- Closes the back of a gimbal's short arm over the roll motor's circuit board and wires. Seen and touched, but carries no load beyond a finger's press.
- Datum: roll axis, height 0 at the motor's gap.
- The arm's seat lies at 14.4 and its rim at 15.6. The recess is a 16.9 mm radius round the axis, flowing into a strip 14.8 wide that ends 62.6 out. Seat and rim are level to 26 mm out, then rise at 7°.
- Plugs on the board reach 14.0.
- In the motor's deck are two openings, 4.6 wide, whose outer edges lie 15.25 either side of the axis. Under them is a ledge at 7.4. Below it the space is free from the motor's turning magnet ring, which has a radius of 13.75 and reaches up to 5.9, out to radius 16.3; the rotor's stop passes through this space up to 4.5.
- At the far end two bosses, 53.5 out and 4.4 either side, have hexagonal holes of 1.81, 4.5 deep. Their tops lie at 16.8, which is 1.0 under the seat's height there.
- It must come off for service without tools that mark it.
- 100,000 a year.

No screw should show, and the cover must come off again, so it snaps in at the drum and presses in at the far end.

The plate is 1.2 mm thick and flush with the rim, with 0.1 mm of play all round. That leaves 0.4 mm over the plugs. It follows the arm's 7° bend.

Two hooks, 4 mm wide, reach through the deck's openings and catch under the ledge. To pass, each bends 0.55 mm over a length of 7.4 mm at 1.2 thick. The strain is 1.5 × 1.2 × 0.55/7.4² = 1.8 %. That is much for a glass-filled nylon but bearable for PC-ABS, which settles the material. The barbs have a sloping upper face, so they let go when the cover is prised up. But the plate is flush, and the gap of 0.1 mm takes neither a fingernail nor a plastic pick, so with a plain edge the cover couldn't come off unmarked. One corner of its far edge therefore has a notch through the plate, 4.5 mm wide and 1.5 mm long. That reaches 0.9 mm past the arm's seat, which is 0.7 mm wide there, and lets a plastic pick under the plate. In the middle the pick would go in on top of the wires, which come through the arm's end wall there, up to 2.5 mm either side. The plate's edge is 7.3 mm from the middle, so the notch ends 7.3 − 4.5 = 2.8 mm from it and clears them.

Two round pegs of 1.9 mm press into the hexagonal holes, whose flats crush them by 0.09. They keep the long end from lifting. The mould parts along the bend, with two side cores for the barbs.

CAD program (CadQuery, mm):

```python
"""Short cover."""

import math
import cadquery as cq

DRAFT = 0.75
PLAY = 0.1  # between mouldings
DRUM_R = 18
DRUM_H = 15.6
RIM, COVER_T = 1.1, 1.2
SEAT_Z = DRUM_H - COVER_T
LEDGE_Z = 7.4
HOOK_Y, HOOK_W, BARB, BARB_RAMP = 15.2, 4, 0.6, 58
PEG_D = 1.9
BAR_W = 17
BAR_BLEND = 20
BAR_FLAT = 26
BAR_SLOPE = 7
BAR_COVER_END = 62.5
BAR_PEG = (53.5, 4.4)
NOTCH_L, NOTCH_W = 1.5, 4.5  # lets a plastic pick under the far edge, beside the wires


def tan(degrees):
    return math.tan(math.radians(degrees))


def keyhole(width, blend, length, inset=0.0):
    """The plan of a link: a motor drum that flows into an arm along x."""
    r, half, flare = DRUM_R - inset, width / 2 - inset, blend + inset
    reach, share = math.sqrt((r + flare) ** 2 - (half + flare) ** 2), r / (r + flare)
    x, y = reach * share, (half + flare) * share
    return (
        cq.Workplane("XY")
        .moveTo(x, y)
        .threePointArc((-r, 0), (x, -y))
        .tangentArcPoint((reach, -half), relative=False)
        .lineTo(length, -half)
        .lineTo(length, half)
        .lineTo(reach, half)
        .tangentArcPoint((x, y), relative=False)
        .close()
    )


def hooks():
    """Two snap hooks under a cover. They catch under the drum's ledge, on a ramp that lets go when the cover is prised up."""
    tip = LEDGE_Z - 1.8
    top, bottom = HOOK_W / 2 + 0.1, HOOK_W / 2 + 0.1 - DRUM_H * tan(DRAFT)
    sides = (
        cq.Workplane("YZ")
        .polyline([(-top, DRUM_H), (-bottom, 0), (bottom, 0), (top, DRUM_H)])
        .close()
        .extrude(2 * DRUM_R)
    )
    hook = (
        cq.Workplane("XZ")
        .polyline([
            (HOOK_Y - 1.2, SEAT_Z + 0.3),
            (HOOK_Y - 1, tip),
            (HOOK_Y - 0.3, tip),
            (HOOK_Y + BARB, LEDGE_Z - 0.6),
            (HOOK_Y + BARB, LEDGE_Z - BARB / tan(BARB_RAMP)),
            (HOOK_Y, LEDGE_Z),
            (HOOK_Y, SEAT_Z + 0.3),
        ])
        .close()
        .extrude(HOOK_W, both=True)
        .intersect(sides)
    )
    return [hook.rotate((0, 0, 0), (0, 0, 1), side * 90) for side in (1, -1)]


def peg(tip, at):
    """Presses into its boss."""
    r = PEG_D / 2
    return (
        cq.Workplane("XZ")
        .polyline([(0, tip), (r - 0.3, tip), (r, tip + 0.5), (r, tip + 12), (0, tip + 12)])
        .close()
        .revolve(360, (0, 0), (0, 1))
        .translate((at[0], at[1], 0))
    )


def bar_side(under):
    """All that lies so far inside the short arm's covered face."""
    level, knee = DRUM_H - under, BAR_FLAT + under * tan(BAR_SLOPE / 2)
    bend = (60 + under) * tan(BAR_SLOPE / 2)  # from the knee to either end of its arc
    slope = math.radians(BAR_SLOPE)
    return (
        cq.Workplane("XZ")
        .moveTo(-30, level)
        .lineTo(knee - bend, level)
        .tangentArcPoint((knee + bend * math.cos(slope), level + bend * math.sin(slope)), relative=False)
        .lineTo(90, level + (90 - knee) * tan(BAR_SLOPE))
        .lineTo(90, -30)
        .lineTo(-30, -30)
        .close()
        .extrude(20, both=True)
    )


def bar_peg_top():
    return SEAT_Z + (BAR_PEG[0] - BAR_FLAT) * tan(BAR_SLOPE) - 1


cover = (
    keyhole(BAR_W, BAR_BLEND, BAR_COVER_END, RIM + PLAY)
    .extrude(30)
    .intersect(bar_side(0))
    .cut(bar_side(COVER_T))
)

edge = BAR_W / 2 - RIM - PLAY
notch = (
    cq.Workplane("XY")
    .box(NOTCH_L + 1, NOTCH_W + 1, 30, centered=False)
    .translate((BAR_COVER_END - NOTCH_L, edge - NOTCH_W, 0))
)
cover = cover.cut(notch)

for hook in hooks():
    cover = cover.union(hook)

for side in (1, -1):
    cover = cover.union(peg(bar_peg_top() - 3, (BAR_PEG[0], side * BAR_PEG[1])).intersect(bar_side(0.5)))

result = cover
```
